A robot's forearm tube is bolted metal to metal onto a turned ring, and the joint must keep dust and splashing water (IP54) out of the cable space inside. The ring has a recess 92 mm across and 3.8 mm deep; the tube's spigot, 91.9 mm outside and 84 mm inside with a 0.5 mm chamfer at its outer edge, enters it by 3 mm, and the flange screws lie outside the recess. Twelve screw heads stand up from the recess's floor and reach out to 68.5 mm diameter. One seal is needed per arm, 600 a year.

Between spigot and recess floor there remains 3.8 − 3 = 0.8 mm. A ring of 1 mm nitrile sheet is squeezed there by a fifth. The flanges meet on metal, so the squeeze is the same however hard the screws are pulled, and the rubber carries none of the arm's load.

A flat cut ring needs no groove in either neighbour. It is 91.4 mm outside, which leaves 0.3 mm all round for the rubber to spread. The spigot presses on a band about 3.4 mm wide, from 84 to 90.9 mm. Since the flange screws lie outside that band, water that creeps in along their threads is still stopped.

The inside is 70 mm, 0.75 mm clear of the screw heads. That makes the ring nearly 11 mm broad, so it lies flat in the recess while the tube is offered up.

CAD program (FreeCAD, mm):

```python
"""Tube gasket."""

import FreeCAD as App
import Part
from FreeCAD import Vector

GASKET_SHEET = 1
TUBE_SPIGOT = (92, 3)
CORED = 70  # the hole that the casting has there

part = Part.makeCylinder((TUBE_SPIGOT[0] - 0.6) / 2, GASKET_SHEET)
part = part.cut(Part.makeCylinder(CORED / 2, GASKET_SHEET))

result = part
Part.show(result)
```
